A robot's lifting platform has an open bore, through which a camera reads a code above. A fixed cup stands in the bore and keeps hands and dirt off the gears round it. This part hangs from the platform and closes the gap to the cup as the platform rises.

Datum: the platform's underside when lowered.

- The platform rises 50 mm, and can overrun by 5 mm at either end.
- A recess in its underside takes the part: 176.2 mm across, 12 mm deep. The bore above it is 170 mm.
- The cup's rim is 162 mm across, 10 mm above the datum. The cup narrows downward.
- Cables leave the cup's side; their upper edge is 62 mm below the datum.
- The cup must stay overlapped at every height, without touching.
- No glare toward the camera. Touch loads only.
- 300 a year.

What is asked for is a plain tube, and only its length is open. It is turned inside and out from 6063 tube of 180 x 10 mm, to 176 mm outside (+0/-0.1) and 170 mm inside, and parted off. Extruded tube can be nearly 1 mm out in diameter, so a merely sawn one might not enter the recess. Turned, it fits the recess with 0.1 mm all round for adhesive and carries the bore on without a step.

The length is 62 mm: 12 mm in the recess and 50 mm below it. With the platform at full height, the lower edge is level with the datum and still 10 mm below the cup's rim. After a 5 mm overrun, 5 mm of overlap is left. At the bottom overrun the edge is 55 mm below the datum, about 7 mm above the cables.

Inside there are 4 mm between sleeve and rim, so they don't rub if the platform moves a little sideways. The 3 mm wall keeps the tube round when it is handled. Matt black anodising keeps glare from the camera.

The model, in build123d:

```python
"""Bore sleeve. Bonded into the platform's recess; at full lift it still reaches 10 below the cup's rim.
Its lower edge lies on z = 0, so the brief's datum is at z = 50. SLEEVE_Z and LIFT_PLATE_Z are heights above the floor."""

from build123d import *

LINER_BORE = 170
SLEEVE_T, SLEEVE_Z, SLEEVE_SEAT = 3, 125, 12  # wall, height of the lower edge, depth in the recess
LIFT_PLATE_Z = 175
LOW = (Align.CENTER, Align.CENTER, Align.MIN)
outer = LINER_BORE + 2 * SLEEVE_T
bore = LINER_BORE
length = LIFT_PLATE_Z + SLEEVE_SEAT - SLEEVE_Z

with BuildPart() as ring:
    Cylinder(outer / 2, length, align=LOW)
    Hole(bore / 2)

result = ring.part
```
